Front bumper of a wooden toy truck; it takes the knocks against furniture and covers the front tyres.

Datum: middle of the chassis' front face at its lower edge; x forward, y sideways, z up.

- Chassis face: y ±20, z 0 to 31. Two 6 mm dowels stand out 12 mm at y ±10, z 14.
- Cab sides: front edges at x 0, y 52 to 62 on both sides, from z 11 up.
- Grille bar: 10 mm deep, sits on top at z 28.
- Tyres, straight ahead: outer faces at y ±65.
- Tyres, fully turned: each reaches forward to x 7.2, between y 28 and 51 on its side, up to z 16. They must still roll.
- Pull by a child: 90 N.
- Quantity: 5,000 a year.

The turned tyres reach into the space where a plain bar would be. Moving the bar forward would leave it without a seat on the chassis, so I cut two pockets in its back instead. Each is 32 mm wide, 20 mm high and 10 mm deep, open at the bottom. That leaves 2.8 mm in front of the tyre and about 4 mm or more beside and above it.

The bar is 16 mm thick, so 6 mm of wood remains in front of the pockets. It is 130 mm wide, to cover the tyres, and 28 mm high, to carry the grille bar.

Beech is sawn from strip and routed. The pockets have 7 mm corners that a cutter can make. Front edges are rounded to 4 mm, back edges to 2 mm.

The two dowel holes are 12 mm deep. A 90 N pull on their glue gives 90 / 452 = 0.2 MPa.

CAD program (FreeCAD, mm):

```python
"""Bumper."""

import FreeCAD as App
import Part
from FreeCAD import Vector

STOUT_D = 6
STOUT_DEPTH = 12
BUMPER_T, BUMPER_W, BUMPER_H, BUMPER_R, BUMPER_BACK_R = 16, 130, 28, 4, 2
POCKET_Y, POCKET_W, POCKET_H = 40, 32, 20  # in the back of the bumper, for the tyre at full lock
POCKET_DEPTH, POCKET_R = 10, 7
END_DOWELS_Y = (-10, 10)
SIDES = (-1, 1)

bumper = Part.makeBox(BUMPER_T, BUMPER_W, BUMPER_H, Vector(0, -BUMPER_W / 2, 0))
bumper = bumper.makeFillet(BUMPER_R, [e for e in bumper.Edges if e.CenterOfMass.x > 0.01])
back = min(bumper.Faces, key=lambda f: f.CenterOfMass.x)
bumper = bumper.makeFillet(BUMPER_BACK_R, back.Edges)

pockets = []
for s in SIDES:
    pocket = Part.makeBox(
        POCKET_DEPTH,
        POCKET_W,
        2 * POCKET_H,
        Vector(0, s * POCKET_Y - POCKET_W / 2, -POCKET_H),
    )
    corners = [e for e in pocket.Edges if abs(e.CenterOfMass.x - POCKET_DEPTH / 2) < 0.01]
    pockets.append(pocket.makeFillet(POCKET_R, corners))

# Blind holes are drawn without the drill's point
dowel_holes = [
    Part.makeCylinder(STOUT_D / 2, STOUT_DEPTH, Vector(0, y, BUMPER_H / 2), Vector(1, 0, 0))
    for y in END_DOWELS_Y
]

result = bumper.cut(pockets + dowel_holes)
Part.show(result)
```
